A glass loader's carriage has two parallel longitudinal members, 120 mm deep, with 1,320 mm between their inner faces. This part bridges them, flush with their tops, and anchors the hydraulic cylinder that pushes a slide out sideways. The cylinder lies along the bridge. Its rear pin is 125 mm above the top face and 285 mm from mid-span, in a welded foot of two 15 mm plates standing 60 mm apart. It pushes or pulls with up to 12.5 kN. A cable tray is welded on underneath, 120 mm below the top. The carriage is painted after welding and works indoors; 50 of these are needed a year.

The force runs along the beam but above it, so it bends the beam as well as loading it endwise. I use square hollow section 120 x 120 x 5 in S355, sawn to 1,320 mm. The 120 mm depth meets the members' tops and the tray together.

The width comes from the foot. Its two plates measure 90 mm over their outsides, and the tube has 100 mm of flat between its rounded corners. A 100 mm tube would have only 80.

From the tube's axis to the pin is 185 mm, so 12.5 kN makes a couple of 2.3 kN m. At most 1.7 kN m of it bends the beam, which is 20 MPa, and the endwise force adds 6. The wall has ample reserve for the welded foot.

Welding closes both ends, so an 8 mm vent is drilled in the underside at mid-span.

CAD program (CadQuery, mm):

```python
"""Cylinder beam. It lies along x with z up; the origin is on its axis at mid-span, so its top face is at z = 60."""

import cadquery as cq

STRINGER = (60, 120, 4)
STRINGER_X = 690
CYLINDER_BEAM = (120, 120, 5)
INNER_SPAN = 2 * STRINGER_X - STRINGER[0]


def corner_radius(wall):
    return wall * (1.5 if wall >= 8 else 2)


w, h, wall = CYLINDER_BEAM

bore = (
    cq.Workplane("XY")
    .box(INNER_SPAN, w - 2 * wall, h - 2 * wall)
    .edges("|X")
    .fillet(corner_radius(wall) - wall)
)
tube = (
    cq.Workplane("XY")
    .box(INNER_SPAN, w, h)
    .edges("|X")
    .fillet(corner_radius(wall))
    .cut(bore)
)
hole = cq.Workplane("XY", origin=(0, 0, -h / 2)).circle(8 / 2).extrude(wall)

result = tube.cut(hole)
```
